This part joins a motor's magnet ring to its shaft and carries the propeller. Heights are from the step inside the ring, up positive.

- Steel ring: bore 26.1 mm from 0 up to 2.8, and 25.5 mm below the step.
- Shaft: a 5.03 mm seat from 2.0 to 5.0, tapering to 4.98 mm at 5.3, above a 5.8 mm collar that ends at 2.0.
- Propeller: a 12 mm hub, clamped down at height 5.3.
- Magnets: fourteen, 4.4 mm wide and 1.2 mm thick, bonded in the ring with their tops at 0. They need even spacing.
- Inside: fixed coils reach up to 1.6, and the stator's radius is 11.25 mm.

It passes up to 0.19 N m at 30,000 rpm and must run true. The coils need cooling air. It is assembled without screws, and we make 1,200 a year.

Running true at 30,000 rpm decides the process. The seats for ring and shaft are turned in one chucking, from 7075-T6 for strength at low mass. The spigot is 26.15 mm, a 0.05 mm press in the ring, with a small lead to start it. The shaft's bore is 5.00 mm, a 0.03 mm press.

The roof's flat underside at 2.0 clears the coils by 0.4 mm. Its top rises from the rim to a 12 mm hub seat, so it is thickest, 3.3 mm, where the propeller is clamped.

Five spokes leave wide vents for the coils' air. A 1.5 mm slit splits each into two legs of 0.8 mm. At 0.19 N m the ten legs share about 20 N, some 40 MPa in bending, far below yield.

Below the step a thin skirt is milled into a comb, with fourteen gaps 4.45 mm wide and 1.2 mm deep. It spaces the magnets and stops their ends, so bonding needs no separate jig for their places.

The model, in build123d:

```python
"""Bell top. z = 0 is the underside of the motor's base; the ring's step, the brief's zero, is at BELL_Z = 14.2. Pressed into the flux ring, down to its step. The comb under its skirt gives each magnet its place and its end stop."""

from build123d import *

POLES = 14
MAGNET_W = 4.4
COMB_H, COMB_PLAY = 1.2, 0.05  # the teeth under the bell top that space the magnets
RING_BORE = 25.5
RING_SEAT = 26.1
BELL_Z, BELL_ROOF, BELL_RIM, BELL_TOP, BELL_INSIDE, BELL_HUB = 14.2, 16.2, 17.3, 19.5, 24, 12
SPOKES, SPOKE_W, VENT_FROM, VENT_R = 5, 3.1, 6.3, 0.9
SLIT_W, SLIT_FROM = 1.5, 7.4  # the slit in each spoke is as wide as the least cutter
GLUE = 0.06
RING_PRESS = 0.05
RING_LEAD = (0.1, 0.5)
SHAFT_D = 5
DOWN = (Align.CENTER, Align.CENTER, Align.MAX)


def profile(points):
    """A half section (radius, z), to be revolved about z."""
    return Plane.XZ * Face(Wire.make_polygon(points))


def bell_vents():
    """The windows between the spokes, and the slit in each spoke."""
    with BuildSketch(mode=Mode.PRIVATE) as vents:
        Circle(BELL_INSIDE / 2)
        Circle(VENT_FROM, mode=Mode.SUBTRACT)
        with PolarLocations(BELL_INSIDE / 2, SPOKES):
            Rectangle(BELL_INSIDE, SPOKE_W, mode=Mode.SUBTRACT)
        fillet(vents.vertices(), VENT_R)
        with PolarLocations((SLIT_FROM + BELL_INSIDE / 2 - 0.1) / 2, SPOKES):
            SlotOverall(BELL_INSIDE / 2 - 0.1 - SLIT_FROM, SLIT_W)
    return vents.sketch


out, comb, inside, bore = (RING_SEAT + RING_PRESS) / 2, (RING_BORE - GLUE) / 2, BELL_INSIDE / 2, SHAFT_D / 2
with BuildPart() as bell:
    revolve(profile([(inside, BELL_Z - COMB_H), (comb - 0.3, BELL_Z - COMB_H), (comb, BELL_Z - COMB_H + 0.3), (comb, BELL_Z), (out - RING_LEAD[0], BELL_Z), (out, BELL_Z + RING_LEAD[1]), (out, BELL_RIM),
                     (inside, BELL_RIM), (BELL_HUB / 2, BELL_TOP), (bore, BELL_TOP), (bore, BELL_ROOF), (inside, BELL_ROOF)]), Axis.Z)
    extrude(bell_vents(), BELL_TOP, mode=Mode.SUBTRACT)
    with Locations((0, 0, BELL_Z)), PolarLocations(inside, POLES):
        Box(3, MAGNET_W + COMB_PLAY, COMB_H, align=DOWN, mode=Mode.SUBTRACT)

result = bell.part
```
